Design the intermediate gear of a small reduction gearbox that a toy robot uses three times: 300,000 a year.

It spins freely on a fixed Ø2 steel pin. Take the gearbox's parting plane as zero along the pin.

- Driven by a 12-tooth pinion, profile shift +0.3, 10.5 mm away, with teeth from 1.8 to 6.2.
- Drives a 30-tooth gear, profile shift −0.3, 10.5 mm away on the other side, with teeth from −5.2 to 1.9. That gear's hub, Ø4.9, continues past 6.2.
- Both mates are module 0.5, 20°, in acetal. Each stage reduces 2.5:1.
- The housing's faces are at −5.4 and 6.4.

Normal speed is about 210 rpm, greased. The worst load comes when the arms are forced by hand while the input is locked: 0.04 N·m on this gear.

Both stages are 12:30 at the same centre distance, so this is a 30-tooth wheel and a 12-tooth pinion in one piece. I mould it in nylon, which runs well against the acetal mates.

Twelve teeth at 20° undercut below a shift of (17 − 12)/17 = 0.29. The pinion therefore gets +0.3 and the wheel −0.3, which also keeps the 10.5 mm distance. The smaller wheel tip, 7.8 mm in radius, just passes the next gear's hub.

The pinion runs from −5.2 to 2.5, the wheel from 2.5 to 6.2, so the wheel stays 0.6 mm off the driven gear's teeth. At 0.04 N·m the pinion's tooth carries 0.04/0.003 = 13 N. Over 7.1 mm of contact and a form factor of 0.25, that is 13/(7.1 × 0.5 × 0.25) = 15 MPa, acceptable for an occasional load.

The bore is Ø2.08 in the middle, where two mould pins meet, and widens to both ends. Teeth are thinned by 0.06 mm for backlash.

The part in build123d (millimetres):

```python
"""Middle gear."""

from math import acos, cos, degrees, pi, radians, sin, tan
from build123d import *

DEEP_DRAFT = 0.52
BACKLASH = 0.06  # off each tooth
MODULE = 0.5
SMALL_TEETH = 12
LARGE_TEETH = 30
SHIFT = 0.3
GEAR_PIN = (2, 16)
MIDDLE_FACES = (-5.2, 2.5, 6.2)


def slope(angle):
    return tan(radians(angle))


def polar(radius, angle):
    return radius * cos(radians(angle)), radius * sin(radians(angle))


def post(x, y, d, z0, z1, draft=0.0):
    """A round of diameter d at z0, carried to z1; it grows on the way by the draft."""
    base, high = Plane((x, y, z0), x_dir=(0.6, 0.8, 0), z_dir=(0, 0, z1 - z0)), abs(z1 - z0)
    return Solid.make_cone(d / 2, d / 2 + high * slope(draft), high, base) if draft else Solid.make_cylinder(d / 2, high, base)


def gear_outline(teeth, module, shift=0.0, thinned=BACKLASH):
    """Involute teeth of 20 degrees; the first one points along X."""
    pitch = module * teeth / 2
    base, tip, root = pitch * cos(radians(20)), pitch + module * (0.95 + shift), pitch - module * (1.25 - shift)
    involute = lambda r: tan(acos(base / r)) - acos(base / r)
    half = lambda r: degrees((module * (pi / 2 + 2 * shift * slope(20)) - thinned) / (2 * pitch) + involute(pitch) - involute(max(r, base)))
    low, edges = max(base, root), []
    for k in range(teeth):
        at = lambda r, side, k=k: Vector(polar(r, 360 * k / teeth + side * half(r)))
        for side in (-1, 1):
            edges.append(Edge.make_three_point_arc(at(low, side), at(low + 0.45 * (tip - low), side), at(tip, side)))
            if root < low:
                edges.append(Edge.make_line(at(root, side), at(low, side)))
        edges += [Edge.make_line(at(tip, -1), at(tip, 1)), Edge.make_line(at(root, 1), at(root, -1, k + 1))]
    return Face(Wire(edges))


def teeth(z0, z1, *gear):
    return Solid.extrude(Pos(0, 0, z0) * gear_outline(*gear), (0, 0, z1 - z0))


def pin_bore(z0, z1):
    """Narrowest in the middle, where the mould's two pins meet; a lead-in at each end."""
    return [cut for end, way in ((z0, 1), (z1, -1)) for cut in (post(0, 0, GEAR_PIN[0] + 0.08, (z0 + z1) / 2, end, DEEP_DRAFT), post(0, 0, GEAR_PIN[0] + 0.5, end, end + 0.3 * way, -45))]


start, step, end = MIDDLE_FACES
with BuildPart() as gear:
    add(teeth(start, step, SMALL_TEETH, MODULE, SHIFT))
    add(teeth(step, end, LARGE_TEETH, MODULE, -SHIFT))
    add(pin_bore(start, end), mode=Mode.SUBTRACT)

result = gear.part
```
